Each finger of our prosthetic hand is closed by a rod that slides through a cross bar. Design the bush that guides it.

Heights are from the bar's top face. The bar is 7 mm deep, and its front face is 4 mm from the rod's axis. The rod is hard-anodised aluminium, 4.95 mm in diameter, and slides 14 mm. A link pushes its head sideways with about 60 N when this stands 23 mm above the bar. A rocker pushes its lower end with 75 N, 18 mm under the bar.

A return spring stands round the rod: 7.6 mm outside, 6.6 mm inside. It needs a seat on the bush. When the finger is shut, a 6.2 mm step on the rod must come to rest 7.1 mm above the bar, with up to 200 N.

Four go in each hand, so 104 a year. They are greased at assembly.

The side force makes length the main question. A bush that ended at a 0.8 mm flange would guide over 7.8 mm, and its upper edge would take 60 × 30 / 7.8 = 231 N. I carry the bore on in a sleeve up to the height of the stop. It then guides over 14.1 mm, and the edge takes 128 N, the lower one 171 N.

The sleeve is 6.4 mm outside, so it also centres the spring with 0.1 mm all round. Its end is the stop: the ring between 5 and 6.2 mm has 10.6 mm², which gives 19 MPa at 200 N.

The flange, 7.8 × 0.8 mm, carries the spring and stays 0.1 mm behind the bar's front. The seat is 6 mm with 0.03 mm of interference, over the bar's whole depth.

I turn it from phosphor bronze and ream the bore to 5 mm. A lead-in at the lower end helps pressing.

CAD program (OpenSCAD, mm):

```openscad
// Guide bush, drawn upside down: z = 0 is the bar's top face, and z points down into the bar.

$fn = 96;

ROD_D = 5;
GUIDE_Z = [62, 69];
GUIDE_TOP = 76.1;
GUIDE_SEAT = 6;
GUIDE_FLANGE = [7.8, 0.8];
SPRING_D = 7.6;
SPRING_WIRE = 0.5;
GUIDE_SLEEVE = [SPRING_D - 2 * SPRING_WIRE - 0.2, GUIDE_TOP - GUIDE_Z[1]];  // a guide bush goes on beyond its flange, inside the spring
LEAD_IN = 0.3;

length = GUIDE_Z[1] - GUIDE_Z[0];
tight = 0.03;
r = (GUIDE_SEAT + tight) / 2;
b = ROD_D / 2;
lead = min(LEAD_IN, (GUIDE_SEAT - ROD_D) / 7);

// The flange lies under z = 0. Seat and bore have a lead-in.
module bush_profile() {
    flange = GUIDE_FLANGE[0];
    under = GUIDE_FLANGE[1];
    polygon([
        [b, -GUIDE_SLEEVE[1]],
        [GUIDE_SLEEVE[0] / 2, -GUIDE_SLEEVE[1]],
        [GUIDE_SLEEVE[0] / 2, -under],
        [flange / 2, -under],
        [flange / 2, 0],
        [r, 0],
        [r, length - LEAD_IN],
        [r - lead, length],
        [b + lead, length],
        [b, length - lead]
    ]);
}

rotate_extrude() bush_profile();
```
